A lidar looks out from a housing on the robot's bonnet, and it needs a roof. Datum: the lidar's axis, at the height of the housing's upper face.

The lidar is 103 mm across. Its window ends 1 mm below the datum and must stay open in front and at the sides; its top is 14 mm above.

The housing's upper face lies behind the lidar only, from 57 to 117 mm back. A pocket for the lidar's leads is open in it, up to 72 mm wide and reaching 114 mm back, and the roof must cover that too. It has two pilot holes for 3.5 x 16 tapping screws, 28 mm to each side and 75 mm back. Seen from above, the housing is a 128 mm circle round the lidar, with flanks that narrow to 78 mm at its rear end. The roof should carry on this outline.

Someone may lean on it with 200 N above the lidar, which must not be touched. It stands in rain and sun and must be white; 60 a year.

The roof can be held only from behind, so it is a cantilever over the lidar. I make it one piece with a solid rear block and a hollow cup in front. At 60 a year such a shape suits printing in PA12 powder, filled and painted, with no tool.

The cup is 114 mm inside, 5.5 mm clear of the lidar all round, with a 7 mm wall and a 4 mm roof. The part is 48 mm high, which leaves 30 mm above the lidar, so a bending roof won't reach it. The lower edge lies on the datum, just above the window.

A 200 N lean acts 57 mm ahead of the seat's front edge, and the screws are 18 mm behind it: they pull with 200 x 57 / 18 = 633 N, about 317 each. Their heads sit deep in 7.5 mm counterbores on 5 mm of material, so short screws reach. Left open to the sky, these counterbores would hold about 40 mm of rain over the screws, so I shut each with a plug once its screw is tight: 15 mm of white closed-cell silicone cord, 10 mm thick, pressed in flush, which pulls out again for service. The bore squeezes it by a quarter; 8 mm cord can come half a millimetre thin, and would then have no grip.

The rear slopes down, and the front's upper edge has a 6 mm radius.

The model, in build123d:

```python
"""Lidar cap, where it sits on the robot: x = y = 0 is midway between the axles, z = 0 is the floor, and the front is -y.
The brief's datum is at (0, -549, 768)."""

from functools import cache
from build123d import *

SIDES = (1, -1)
CLEAR = {2.2: 2.6, 2.9: 3.4, 3: 3.4, 3.5: 4, 4: 4.5, 5: 5.5, 6: 6.6, 8: 9, 10: 11}  # clearance holes
LIDAR_Y = -549
POD_D = 128
POD_SPLIT = 768
POD_TOP = 816
POD_WEB = (90, -492, -432)


def drill(places, d, depth=24):
    """Holes in the part that is being built, along each place's z and reaching as far in as out."""
    with Locations(*places):
        Cylinder(d / 2, depth, mode=Mode.SUBTRACT)


def bore(places, d, depth):
    """Blind holes from each place inward."""
    with Locations(*places):
        Cylinder(d / 2, depth, align=DOWN, mode=Mode.SUBTRACT)


DOWN = (Align.CENTER, Align.CENTER, Align.MAX)


def pod_outline(back):
    with BuildSketch() as outline:
        with Locations((0, LIDAR_Y)):
            Circle(POD_D / 2)
        Polygon((-POD_D / 2 + 1, LIDAR_Y + 10), (POD_D / 2 - 1, LIDAR_Y + 10), (POD_WEB[0] / 2 - 6, back), (6 - POD_WEB[0] / 2, back), align=None)
    return outline.sketch


@cache
def make_lidar_cap():
    with BuildPart() as cap:
        extrude(Pos(0, 0, POD_SPLIT) * pod_outline(POD_WEB[2]), POD_TOP - POD_SPLIT, dir=(0, 0, 1))
        with BuildSketch(Plane.YZ):
            Polygon((POD_WEB[1] + 20, POD_TOP), (POD_WEB[2], POD_SPLIT + 3), (POD_WEB[2], POD_TOP), align=None)
        extrude(amount=POD_D, both=True, mode=Mode.SUBTRACT)
        fillet(cap.faces().sort_by(Axis.Z)[-1].edges().filter_by(lambda e: (e @ 0.5).Y < POD_WEB[1] + 19), 6)
        bore([(0, LIDAR_Y, POD_TOP - 4)], POD_D - 14, 60)
        spots = [(s * 28, POD_WEB[1] + 18, POD_TOP) for s in SIDES]
        drill(spots, CLEAR[3.5], 120)
        bore(spots, 7.5, POD_TOP - POD_SPLIT - 5)  # plugs of 10 mm silicone cord keep the rain out
    return cap.part


result = make_lidar_cap()
```
